As the open-topped body of an unfanned 2U rack power unit (444×317×88 mm, 3,000 a year), it takes pulls of 50 N per C13, 60 N per C19, 100 N per gland and 60 N on the cord bracket. In mm from the unit's bottom front centre, on the outer face of its 1 mm front panel (x, y back, z up), its ends take M3 panel screws at (0/±215.5, 6.4) and (±215.5, 81.6), M3 lid screws at (−190/−128/−66/−4/58/120/190, 81.6), C13s (24.8×32.5) at (−134 to 90 by 32, 22/60), C19s (35×27) at (−174, 22/60), 2.2 lenses at (−196/−150 to 74 by 32, 27/65), M20 glands at (197, 24/58) and M4 screws at (−210/117, 27) for the bracket and (−208, 68); its sides take M4 ear screws at (22/58, 19/69) and M3 lid screws at (88/186/284, 81.6). Its floor carries M3 posts at (−192/−43/106, 91/197), (−182/−86/10/106, 217/275) and (−95/1/17/113, 26/74), M3 cage screws at (150.5/186.5, 25/70), M4 studs at (141/203, 222) and M5 studs at (158, 280/298) and (144, 258). Cables are tied down to the floor at (128, 55/150/205), (172, 178) and (−207, 140).

The rear wall sets the sheet. Between the C13 openings only 7.2 mm of metal is left side by side, less a 2.2 mm lens hole, and 5.5 mm between the rows, so I use 1.2 mm galvanised steel and let the seven lid screws hold the wall's top edge. Standing free, it would bend at the floor under 100 × 58 = 5,800 N·mm from the upper gland.

The tray is punched flat, folded and powder coated, which needs no dedicated die at 3,000 a year. The bends stop 4 mm short of the corners, and the side walls end 0.3 mm from the rear wall.

At the front, 13 mm flanges and an 11 mm floor lip carry the panel. Their M3 threads run through drawn collars, 2.3 mm deep in all, because the sheet alone is too thin for a thread. Posts, studs and M4 nuts press into round holes. Air passes through 2.8 mm hexagonal holes at 4.08 mm pitch, which leaves webs of 1.28 mm. Five raised bridges in the floor take cable ties.

The model, in build123d:

```python
"""Base tray."""

from math import radians, sin
from build123d import *
from build123d.topology import SkipClean

WIDTH, HEIGHT = 444, 88
DEPTH = 317
MID = HEIGHT / 2
T, R = 1, 1  # front panel, which lies ahead of the tray; inner bend radius
TRAY_T = 1.2  # its rear wall takes the pull of the plugs
WALL_H = 87
SETBACK = 4  # bends stop this far from a corner
SEAM = 0.3  # gap at the rear corners
LIP_W = 414
FLOOR_LIP = 11
FLANGE_W, FLANGE_Z = 13, (3.2, 85)  # front flanges of the side walls
SCREW_X, SCREW_DZ = 215.5, 37.6
LOW_Z, TOP_Z = MID - SCREW_DZ, MID + SCREW_DZ
PANEL_SCREWS = [(x, z) for x in (-SCREW_X, 0, SCREW_X) for z in (LOW_Z, TOP_Z)]
SIDE_SCREWS_Y = (88, 186, 284)
SINK_M3 = (5.9, 4.5)
COLLAR_H = 1.1
STANDOFF_D = 4.2
CLINCH_D = 5.4
VENT_AF, VENT_PITCH, VENT_ROWS, VENT_Z = 3, 4.08, 19, 44.8
VENT_RISE = VENT_PITCH * sin(radians(60))
REAR_VENT, SIDE_VENTS, TRAY_VENT_AF = (130, 1, 13), [(98, 1, 20), (196, 1, 20)], 2.8
EAR_SCREWS = [(y, dz) for y in (22, 58) for dz in (-25, 25)]
CARD_X = 168.5
CAGE_SCREWS = [(x, y) for x in (-18, 18) for y in (25, 70)]
ROWS_Z, OUTLET_PITCH, C19_X = (60, 22), 32, -174  # bank 1, bank 2
C13_X = [-134 + OUTLET_PITCH * i for i in range(8)]
C13_CUT = (24.8, 32.5)
C19_CUT = (35, 27)
LENSES_X = [C19_X - 22, *[x - OUTLET_PITCH / 2 for x in C13_X]]
LENS_D = 2.2
LENSES_Z = [z + 5 for z in ROWS_Z]  # their fibres pass over the earth bars
GLAND_X = 197
GLANDS_Z = (58, 24)
GLAND_D = 20
REAR_SCREWS_X = [*[-190 + 62 * i for i in range(6)], 190]  # they hold the wall against the pull of plugs and cords
EARTH_SCREW = (-208, 68)
BRACKET_X = (-220, 127)
ARM_W = 20
BRACKET_SCREWS = [(BRACKET_X[0] + ARM_W / 2, 27), (BRACKET_X[1] - ARM_W / 2, 27)]
BLOCK_AT = (172, 222)
BLOCK_STUD = 31
BRIDGE, BRIDGES = (16, 4, 2.8), [(128, 55), (128, 150), (128, 205), (172, 178), (-207, 140)]  # for the harness ties
EARTH_STUDS = {(158, 298): [0], (158, 280): [0], (144, 258): [115, 155, 195, 235]}  # cord A; cord B; both banks, cover and panel
SUPPLIES_AT = [(-100, 21), (12, 21)]
SUPPLY_HOLES = [(x, y) for x in (5, 101) for y in (5, 53)]
TRANSFER_AT = (-198, 85)
TRANSFER_HOLES = [(x, y) for x in (6, 155, 304) for y in (6, 112)]
BANK_AT = (-214, 212)
BANK_HOLES = [(32 + 3 * OUTLET_PITCH * i, y) for i in range(4) for y in (5, 63)]
STANDOFFS = [(x + dx, y + dy) for (x, y), holes in [(TRANSFER_AT, TRANSFER_HOLES), (BANK_AT, BANK_HOLES),
             *[(at, SUPPLY_HOLES) for at in SUPPLIES_AT]] for dx, dy in holes]
BLOCK_STUDS = [(BLOCK_AT[0] + dx, BLOCK_AT[1]) for dx in (-BLOCK_STUD, BLOCK_STUD)]
ON = (Align.CENTER, Align.CENTER, Align.MIN)
UNDER = (Align.CENTER, Align.CENTER, Align.MAX)
SIDES = (-1, 1)


def front(x=0, y=0, z=0):
    """A place whose z axis looks at the aisle, y axis up."""
    return Pos(x, y, z) * Rot(90, 0, 0)


def rear(x=0, y=DEPTH, z=0):
    return Pos(x, y, z) * Rot(0, 0, 180) * Rot(90, 0, 0)


def side(s, x, y, z):
    """A place whose z axis looks out of the left (-1) or right (1) side."""
    return Pos(s * x, y, z) * Rot(0, s * 90, 0)


def below(x, y, z=0):
    return Pos(x, y, z) * Rot(180, 0, 0)


def vent_holes(x0, way, columns):
    return [(x0 + way * VENT_PITCH * (i - j % 2 / 2), VENT_Z + VENT_RISE * (j - VENT_ROWS // 2))
            for j in range(VENT_ROWS) for i in range(columns)]


def bent(plane, points, span, t=T, r=R):
    """Sheet folded along a mid-line, over a span along the plane's normal."""
    with BuildPart() as part:
        with BuildSketch(plane.offset(span[0])):
            with BuildLine():
                FilletPolyline(*points, radius=r + t / 2)
            trace(line_width=t)
        extrude(amount=span[1] - span[0], dir=plane.z_dir)
    return part.part


def tapped(part, places, t=T):
    """Extruded collars, tapped M3, behind the places."""
    with BuildPart() as done:
        add(part)
        with Locations(*places):
            Cylinder((3 + t) / 2, t + COLLAR_H, align=UNDER)
            Cylinder(3 / 2, t + COLLAR_H, align=UNDER, mode=Mode.SUBTRACT)
    return done.part


def vented(part, fields, af=VENT_AF):
    """Fields are pairs of a wall's place and a vent."""
    with BuildPart() as punch:
        with BuildSketch():
            RegularPolygon(af / 2, 6, major_radius=False, rotation=90)
        extrude(amount=2 * T, both=True)
    with SkipClean():
        return part.cut(*[place * Pos(*at) * punch.part.solid() for place, vent in fields for at in vent_holes(*vent)])


def countersink(mouth, hole, t=T):
    with BuildPart() as tool:
        Cylinder(hole / 2, t, align=UNDER)
        Cone(hole / 2, mouth / 2, (mouth - hole) / 2, align=UNDER)
    return tool.part


COVER_SCREW_PLACES = [*[side(s, WIDTH / 2, y, TOP_Z) for s in SIDES for y in SIDE_SCREWS_Y], *[rear(x, DEPTH, TOP_Z) for x in REAR_SCREWS_X]]
CAGE_SCREW_PLACES = [below(CARD_X + x, y) for x, y in CAGE_SCREWS]
CLINCH_PLACES = [*[side(s, WIDTH / 2, y, MID + dz) for s in SIDES for y, dz in EAR_SCREWS], *[rear(x, DEPTH, z) for x, z in (*BRACKET_SCREWS, EARTH_SCREW)]]

t = TRAY_T
x, m, back = (WIDTH - t) / 2, t / 2, DEPTH - t / 2
with BuildPart() as tray:
    add(bent(Plane.XZ, [(-x, WALL_H), (-x, m), (x, m), (x, WALL_H)], (SETBACK - DEPTH, -SETBACK), t))
    add(bent(Plane.YZ, [(MID, m), (back, m), (back, WALL_H)], (SETBACK - WIDTH / 2, WIDTH / 2 - SETBACK), t))
    add(bent(Plane.YZ, [(MID, m), (T + m, m), (T + m, FLOOR_LIP)], (-LIP_W / 2, LIP_W / 2), t))
    with Locations((0, back, SETBACK)):
        Box(WIDTH, t, WALL_H - SETBACK, align=ON)
    for s in SIDES:
        add(bent(Plane.XY, [(s * x, MID), (s * x, T + m), (s * (WIDTH / 2 - FLANGE_W), T + m)], FLANGE_Z, t))
        with Locations((s * x, DEPTH - t - SEAM - SETBACK, SETBACK)):
            Box(t, 2 * SETBACK, WALL_H - SETBACK, align=ON)
    with BuildSketch(Plane.XZ.offset(-DEPTH)):
        for z in ROWS_Z:
            with Locations(*[(x, z) for x in C13_X]):
                Rectangle(*C13_CUT)
            with Locations((C19_X, z)):
                Rectangle(*C19_CUT)
        with Locations(*[(x, z) for z in LENSES_Z for x in LENSES_X]):
            Circle(LENS_D / 2)
        with Locations(*[(GLAND_X, z) for z in GLANDS_Z]):
            Circle(GLAND_D / 2 + 0.25)
    extrude(amount=t, mode=Mode.SUBTRACT)
    for z, mode in ((t, Mode.ADD), (0, Mode.SUBTRACT)):
        with BuildSketch(*[Plane((x, y, z), x_dir=(0, 1, 0), z_dir=(1, 0, 0)) for x, y in BRIDGES]):
            Trapezoid(BRIDGE[0], BRIDGE[2], 45, align=(Align.CENTER, Align.MIN))
        extrude(amount=BRIDGE[1] / 2, both=True, mode=mode)
    for d, places in ((STANDOFF_D, STANDOFFS), (4, BLOCK_STUDS), (5, EARTH_STUDS)):
        with Locations(*places):
            Cylinder(d / 2, t, align=ON, mode=Mode.SUBTRACT)
    with Locations(*CLINCH_PLACES):
        Cylinder(CLINCH_D / 2, t, align=UNDER, mode=Mode.SUBTRACT)
    with Locations(*COVER_SCREW_PLACES, *CAGE_SCREW_PLACES):
        add(countersink(*SINK_M3, t), mode=Mode.SUBTRACT)
part = tapped(tray.part, [front(x, T, z) for x, z in PANEL_SCREWS if (x, z) != (0, TOP_Z)], t)
walls = [(Pos(s * WIDTH / 2, 0) * Rot(0, 0, 90) * front(), vent) for s in SIDES for vent in SIDE_VENTS]

result = vented(part, [(front(0, DEPTH, 0), REAR_VENT), *walls], TRAY_VENT_AF)
```
